- Holds a round encoder board over a turning code disc, centred on the shaft.
- Datum: the motor's flat rear face and the shaft axis. Heights run rearward; angles start at the top.
- Motor: 15 mm hole on the axis, 1.8 mm deep, with an 8 mm shaft turning in it; M3 threads at radius 15, at 45 and 225 degrees.
- Hub: 18 mm flange, the face toward the motor at 2.1 mm. Its M3 set screw is at height 4.7, at 270 degrees, and is tightened in place with a key.
- Disc: 22 mm across, read face at 3.1 mm.
- Board: 38 mm across, 1.2 thick; 3.2 mm holes over the threads, 1.7 mm locating holes at radius 13.7, at -15 and 185 degrees.
- Read head under the board at 90 degrees: 4 wide, 1.6 high, from radius 7 to 12. It reads at 1 to 2.5 mm.
- Dry, up to 85 C.
- 10,000 a year.

The read head sets the height. Its face hangs 1.6 mm under the board, and the disc's face is at 3.1 mm, so a 6.5 mm bracket gives a gap of 1.8 mm, inside the head's range with room for tolerances both ways.

It is a cup with pegs and bosses, which injection moulding makes in one piece. Glass-filled PA6 stays stiff at 85 C under the screws. A 14.8 mm spigot drops into the motor's hole. The bore is 24.4 mm, 1.2 mm clear of the disc all round, and the 1.2 mm floor stays 0.9 mm below the hub.

Two 1.5 mm pegs locate the board; they aren't opposite each other, so it fits one way only. The same two screws hold board and bracket. The rim has two notches: one 3.6 mm deep, through which the set screw and its key pass, and one 5.2 mm wide round the read head.

CAD program (build123d, mm):

```python
"""Encoder bracket."""

import math
from build123d import *

M3_CLEAR = 3.4
LEAD_IN = 0.3
DRAFT_OUT = 1
MOULD_FILLET = 0.4
REAR_HOLE_D = 15
BRACKET_FLOOR, BRACKET_H, BRACKET_BORE, BRACKET_WALL, BRACKET_SPIGOT = 1.2, 6.5, 24.4, 1.3, 1.5
ENCODER_SCREW_R, ENCODER_SCREW_ANGLE, BRACKET_BOSS_D, KEY_NOTCH_W, KEY_NOTCH_DEPTH = 15, 45, 6.2, 4, 3.6
BRACKET_PEG_D, BRACKET_PEG_R, BRACKET_PEG_ANGLES, BRACKET_PLAY = 1.5, 13.7, (-15, 185), 0.2
HEAD_W = 4
HEAD_H = 1.6
HEAD_PLAY = 0.6
ENCODER_BOARD_T = 1.2
BOTTOM = (Align.CENTER, Align.CENTER, Align.MIN)
TOP = (Align.CENTER, Align.CENTER, Align.MAX)


def tan(degrees):
    return math.tan(math.radians(degrees))


def turned(point, degrees):
    c, s = math.cos(math.radians(degrees)), math.sin(math.radians(degrees))
    return point[0] * c - point[1] * s, point[0] * s + point[1] * c


def round_about(point, count):
    return [turned(point, k * 360 / count) for k in range(count)]


ENCODER_HOLES = round_about(turned((ENCODER_SCREW_R, 0), ENCODER_SCREW_ANGLE), 2)
BRACKET_PEGS = [turned((BRACKET_PEG_R, 0), a) for a in BRACKET_PEG_ANGLES]

outside = BRACKET_BORE / 2 + BRACKET_WALL
lean = BRACKET_H * tan(DRAFT_OUT)
with BuildSketch() as bosses:
    SlotCenterToCenter(2 * ENCODER_SCREW_R, BRACKET_BOSS_D, ENCODER_SCREW_ANGLE)
with BuildPart() as bracket:
    Cone(outside + lean, outside, BRACKET_H, align=BOTTOM)
    extrude(bosses.sketch, BRACKET_H, taper=DRAFT_OUT)
    with Locations(*BRACKET_PEGS):
        Cone(BRACKET_PEG_D, BRACKET_PEG_D - lean, BRACKET_H, align=BOTTOM)
    Cylinder((REAR_HOLE_D - BRACKET_PLAY) / 2, BRACKET_SPIGOT, align=TOP)
    chamfer(bracket.edges().group_by(Axis.Z)[0], LEAD_IN)
    with Locations((0, 0, BRACKET_FLOOR)):
        Cone(BRACKET_BORE / 2, BRACKET_BORE / 2 + 0.1, BRACKET_H - BRACKET_FLOOR, align=BOTTOM, mode=Mode.SUBTRACT)
    fillet(bracket.edges().filter_by_position(Axis.Z, BRACKET_FLOOR - 0.01, BRACKET_FLOOR + 0.01), MOULD_FILLET)
    Hole(REAR_HOLE_D / 2 - BRACKET_WALL)
    with Locations(*ENCODER_HOLES):
        Cone(M3_CLEAR / 2 - 0.1, M3_CLEAR / 2, BRACKET_H, align=BOTTOM, mode=Mode.SUBTRACT)
    with BuildSketch(Plane.XY.offset(BRACKET_H)):  # lets a key reach the set screw
        with Locations((0, -outside)):
            Rectangle(KEY_NOTCH_W, KEY_NOTCH_W)
    extrude(amount=-KEY_NOTCH_DEPTH, taper=3, mode=Mode.SUBTRACT)
    with BuildSketch(Plane.XY.offset(BRACKET_H)):  # clears the read head
        with Locations((0, outside)):
            Rectangle(HEAD_W + 2 * HEAD_PLAY, HEAD_W)
    extrude(amount=-HEAD_H - HEAD_PLAY, taper=3, mode=Mode.SUBTRACT)
    with Locations(*[(x, y, BRACKET_H) for x, y in BRACKET_PEGS]):
        Cylinder(BRACKET_PEG_D / 2, ENCODER_BOARD_T, align=BOTTOM)
    chamfer(bracket.edges().group_by(Axis.Z)[-1], LEAD_IN)

result = bracket.part
```
